Heat from a motor controller has to cross a 3 mm gap, from the copper on the underside of a round circuit board to a flat, water-cooled aluminium wall. You are designing the piece that fills the middle of this gap. About 25 W passes through it, and it should cost no more than 20 K. The copper is live at up to 58.8 V.

From the board's centre: transistors start at radius 17.3. At 0°, 180° and 270° lie two resistors each, 3.2 mm along the radius and 6.4 mm across, centred at 7.9 and 11.85; leave them free. On the 90° side a converter begins 10 mm out. Clipped solder tails stick out elsewhere. Board and wall are screwed to a fixed distance, and the board must not be bent. It has to come off for repair. Quantity: 1,000 a year.

Clipped tails and a board that must stay flat call for something soft, and live copper for an insulator. I use ultra-soft silicone gap-pad sheet of 10 W/mK, 3.5 mm thick; a firm grade of the same conductivity could bow the board. The screws squeeze it to 3 mm, so it beds round the tails and touches both faces.

The outline starts as a 33 mm disc, which stays 0.8 mm clear of the transistors. A flat 9 mm from the centre clears the converter by 1 mm. Three notches, 8.4 mm wide and open to the rim, start 5.3 mm from the centre and leave 1 mm round the resistors. All these gaps are those of the loose sheet.

About 430 mm² remains. The resistance is 0.003/(10 x 0.00043) = 0.70 K/W, so 25 W costs 17 K, within the 20 K.

The squeezed pad needs that room. Silicone keeps its volume, so at 3 mm the pad covers 430 x 0.5/3 = 72 mm² more. Along 160 mm of edge that is about 0.5 mm. It leaves about 0.5 mm at the resistors and the converter, and 0.3 mm at the transistors. With only 0.5 mm round them in the loose sheet, the pad would touch the resistors and the converter. The price is two necks of only 2.4 mm between neighbouring notches, so the pad must stay on its liner until it lies on the wall.

A steel-rule die cuts the whole outline in one stroke. The corners are rounded to 1 mm, which a bent rule can follow and which keeps the soft sheet from tearing.

The model, in build123d:

```python
"""Board pad."""

from build123d import *

PHASE_ANGLES = (0, 180, 270)
SUPPLY_ANGLE = 90
GAP_PAD_T = 3.5  # squeezed to 3
BOARD_PAD_D, BOARD_PAD_FLAT, BOARD_PAD_CORNER_R = 33, 9, 1  # it beds the clipped leads; its flat clears the converter, even when the pad is squeezed
SHUNT_RADII, SHUNT_ROOM = (7.9, 11.85), (5.2, 8.4)  # two 2512 shunts a phase, which lie in the pad's notches; the squeezed pad spreads into half of the 1 mm round them


def board_pad_outline():
    notch_at, notch_w = SHUNT_RADII[0] - SHUNT_ROOM[0] / 2, SHUNT_ROOM[1]
    with BuildSketch() as outline:
        Circle(BOARD_PAD_D / 2)
        with PolarLocations(BOARD_PAD_FLAT, 1, SUPPLY_ANGLE):
            Rectangle(BOARD_PAD_D, BOARD_PAD_D, align=(Align.MIN, Align.CENTER), mode=Mode.SUBTRACT)
        for angle in PHASE_ANGLES:
            with PolarLocations(notch_at, 1, angle):
                Rectangle(BOARD_PAD_D, notch_w, align=(Align.MIN, Align.CENTER), mode=Mode.SUBTRACT)
        fillet(outline.vertices(), BOARD_PAD_CORNER_R)
    return outline.sketch


with BuildPart() as pad:
    extrude(board_pad_outline(), amount=GAP_PAD_T)

result = pad.part
```
